- A lining between a drone's tilting pilot camera and the metal plate on its right. It should damp vibration and stop the plate from rattling between its decks.
- Datum: the camera's pivot; distances are backward, then upward.
- Gap between camera and plate: 1.5 mm. The plate is 2 mm thick, and an M2 screw clamps all three at the pivot.
- Decks: 17.8 mm below and 14.2 mm above.
- The plate has two triangular windows with corners rounded 2.2 to 3.4 mm: (2.5, 11.2), (6, 1.2), (15.5, 12.2) and (-1.5, -13.3), (12.5, -13.3), (9, -1.3).
- The camera is a 19 mm square block whose back is 7 mm behind the pivot. It tilts from level to almost 45 degrees up and must stop at level.
- Room: from 7.2 mm ahead to 21.7 mm behind.
- 3,000 a year.

Damping and a tight fit both call for something soft, so this is a TPU moulding 1.5 mm thick, which fills the gap beside the camera.

Two plugs fill the plate's windows. They are 2.3 mm long, so they reach 0.3 mm past the 2 mm plate, and with two of them the lining cannot turn. No screw is needed beyond the camera's own, which passes through a 2.2 mm hole.

The decks are 32 mm apart. The lining is 32.4 mm high, 0.2 mm over at each end, so the decks pinch it as they are screwed down and the metal plate no longer rattles.

A lug 3 mm square stands 1.5 mm further inward. Its front face is 7 mm behind the pivot and its centre 7.3 mm below it, so the camera's back meets it when the camera looks level. Tilting upward moves the camera's lower back away from the lug.

CAD program (FreeCAD, mm):

```python
"""Camera adapter right.

Drawn flat: x runs backward and y upward, with the camera's pivot at (-54, 27.3).
z = 0 is the face on the metal plate, and +z points to the camera.
"""

import math
import FreeCAD as App
import Part
from FreeCAD import Vector

PLATE_T = 2
LONG_POST = 32
ARM_Z = 9.5
ROOF_Z = ARM_Z + LONG_POST
M2_HOLE = 2.2
CAM_PIVOT = (-54, 27.3)
ADAPTER_T = 1.5
CAM_BACK = 7
CAM_STOP_W = 3
ADAPTER_SQUEEZE = 0.2  # at each end: the decks pinch the lining, so that the metal plate does not rattle between them
CAM_STOP = (CAM_PIVOT[0] + CAM_BACK + CAM_STOP_W / 2, 20)
CHEEK_FRONT = [(-54.5, ROOF_Z, 0), (-55.5, 34, 6), (-58, 27, 8), (-58, 20, 8), (-59.5, ARM_Z, 0)]
CHEEK_REAR = [(-33.5, ARM_Z, 0), (-34.5, 17, 8), (-41, 29, 7), (-34.5, 39, 3), (-34.5, ROOF_Z, 0)]
CHEEK_EYES = [[(-51.5, 38.5, 3), (-48, 28.5, 3), (-38.5, 39.5, 2.2)], [(-55.5, 14, 2.6), (-41.5, 14, 3.2), (-45, 26, 3.4)]]


def outline(corners):
    """A face of straight sides; each corner is (x, y, radius)."""
    spots, bends = [Vector(c[0], c[1], 0) for c in corners], []
    for k, here in enumerate(spots):
        back, on = (spots[k - 1] - here).normalize(), (spots[(k + 1) % len(spots)] - here).normalize()
        half, radius = back.getAngle(on) / 2, corners[k][2]
        run = radius / math.tan(half)
        crown = here + (back + on).normalize() * (radius / math.sin(half) - radius) if radius else None
        bends.append((here + back * run, crown, here + on * run))
    edges = []
    for (start, crown, end), following in zip(bends, bends[1:] + bends[:1]):
        if crown is not None:
            edges.append(Part.Arc(start, crown, end).toShape())
        if (following[0] - end).Length > 1e-6:
            edges.append(Part.LineSegment(end, following[0]).toShape())
    return Part.Face(Part.Wire(edges))


def make_camera_adapter_left():
    """The left-hand lining, mirrored below to give the right one; its two plugs fill the plate's windows."""
    ends = {ARM_Z: ARM_Z - ADAPTER_SQUEEZE, ROOF_Z: ROOF_Z + ADAPTER_SQUEEZE}
    edge = [(y, ends.get(z, z), r) for y, z, r in CHEEK_FRONT + CHEEK_REAR]
    adapter = outline(edge).extrude(Vector(0, 0, -ADAPTER_T))
    for eye in CHEEK_EYES:
        adapter = adapter.fuse(outline(eye).extrude(Vector(0, 0, PLATE_T + 0.3)))

    x, y, h = CAM_STOP[0], CAM_STOP[1], CAM_STOP_W / 2
    stop = outline([(x - h, y - h, 0.5), (x + h, y - h, 0.5), (x + h, y + h, 0.5), (x - h, y + h, 0.5)])
    stop.translate(Vector(0, 0, -ADAPTER_T))
    adapter = adapter.fuse(stop.extrude(Vector(0, 0, -ADAPTER_T)))  # the camera's back meets this lug when it looks level

    pivot = Part.makeCylinder(M2_HOLE / 2, ADAPTER_T, Vector(CAM_PIVOT[0], CAM_PIVOT[1], -ADAPTER_T))
    return adapter.cut(pivot).removeSplitter()


result = make_camera_adapter_left().mirror(Vector(0, 0, 0), Vector(0, 0, 1))
Part.show(result)
```
